Three load ports are screwed to the front of the front end's frame. They hang on two level rails of one design, with their middles 85 and 1364 mm above the floor.

Each rail fits between two 40 mm square corner posts, whose inner faces are 1956.5 mm apart, and lies flush with their fronts. Measured from the right-hand post's inner face, the ports' M6 screws enter at 221, 461, 726, 966, 1231 and 1471 mm, at mid-height. They stand 6 mm out of the ports' back plates. Four uprights, 40 mm square, join the two rails at 88.5, 593.5, 1098.5 and 1603.5 mm. Three 40 mm bars meet the back of the lower rail at 246, 846 and 1446 mm.

The frame stands on feet only at its two ends. Between the corner posts the two rails therefore carry the ports, the uprights and, through the bars, half of the wafer robot and its track: about 2200 N with their own weight.

Somebody may lean on a port's front edge, 396 mm out, with 300 N. Filtered air flows past the rails. With two in each system, we need 40 a year.

A lean on one port pulls at the upper rail with 300 x 396 / 1279 = 93 N. If that came at mid-length and only the posts helped, the rail would see 93 x 1957 / 4 / 6600 = 7 MPa at a screw hole. Downward, the rails bear 2200 N of weight and the 300 N of the lean. If one rail took all of it at mid-length, that would add 2500 x 1957 / 4 / 7400 = 165 MPa. Together that is 172 MPa, and S235 yields at 235 MPa. Strength therefore doesn't set the section.

The neighbours and the screws do. The rail is a 40 mm square tube of S235, sawn to 1956.5 mm, so it lies flush with posts and uprights and offers them flat faces to weld to.

Its wall is 6 mm, because the ports' M6 screws are threaded straight into it. That gives one diameter of thread, and all 6 mm that the screws stand out are used. Nobody could hold a nut inside the closed tube.

Only the front wall is drilled, with the same six holes for the upper and the lower rail. The rail is powder coated with the welded frame, and its threads are masked.

CAD program (build123d, mm):

```python
"""Port rail. It lies along y, with its right-hand end at y = -968, its front toward -x and its mid-height on z = 0."""

from functools import cache
from build123d import *

SHEET = 1.5
TUBE, TUBE_WALL, RACK_WALL = 40, 5, 6  # frame tube, with one diameter of thread for M5 and for M6
SKIN = 22  # from a panel's face to the frame
POST_IN = SKIN + TUBE / 2  # from a face to the posts' middle
FRONT_Y = 1030
FRONT_POST_Y = (POST_IN - FRONT_Y, FRONT_Y - SHEET - TUBE / 2)
PORT_PITCH = 505
PORT_MID = -122
PORT_Y = [PORT_MID + k * PORT_PITCH for k in (-1, 0, 1)]
PORT_BOLTS = ((-120, 85), (120, 85), (-120, 1364), (120, 1364))
ADD = Mode.ADD
CUT = Mode.SUBTRACT
ACROSS = {"X": Plane.YZ, "Y": Plane.XZ, "Z": Plane.XY}  # sketches are drawn in (y, z), (x, z) and (x, y)


def push(sketch, start, end, axis="Z", mode=ADD):
    """Extrudes a flat sketch from start to end along an axis."""
    sense = -1 if axis == "Y" else 1
    plane = ACROSS[axis].offset(sense * start)
    extrude([plane * face for face in sketch.faces()], amount=sense * (end - start), dir=plane.z_dir, mode=mode)


def boss(d, start, end, at=((0, 0),), axis="Z", mode=ADD):
    with BuildSketch(mode=Mode.PRIVATE) as circles:
        with Locations(*at):
            Circle(d / 2)
    push(circles.sketch, start, end, axis, mode)


def bore(d, start, end, at=((0, 0),), axis="Z"):
    if at:
        boss(d, start, end, at, axis, CUT)


def pad(w, h, r, start, end, at=((0, 0),), axis="Z", mode=ADD):
    with BuildSketch(mode=Mode.PRIVATE) as outlines:
        with Locations(*at):
            RectangleRounded(w, h, r) if r else Rectangle(w, h)
    push(outlines.sketch, start, end, axis, mode)


def pocket(w, h, r, start, end, at=((0, 0),), axis="Z"):
    if at:
        pad(w, h, r, start, end, at, axis, CUT)


def tube(start, end, axis, side=TUBE, wall=TUBE_WALL):
    pad(side, side, wall + 1, start, end, axis=axis)
    pocket(side - 2 * wall, side - 2 * wall, 1, start, end, axis=axis)


FRONT_RAIL_ENDS = (FRONT_POST_Y[0] + TUBE / 2, FRONT_POST_Y[1] - TUBE / 2)


@cache
def make_port_rail():
    with BuildPart() as rail:
        tube(*FRONT_RAIL_ENDS, "Y", wall=RACK_WALL)
        bore(6, -TUBE, 0, [(y + x, 0) for y in PORT_Y for x, _ in PORT_BOLTS[:2]], "X")
    return rail.part


result = make_port_rail()
```
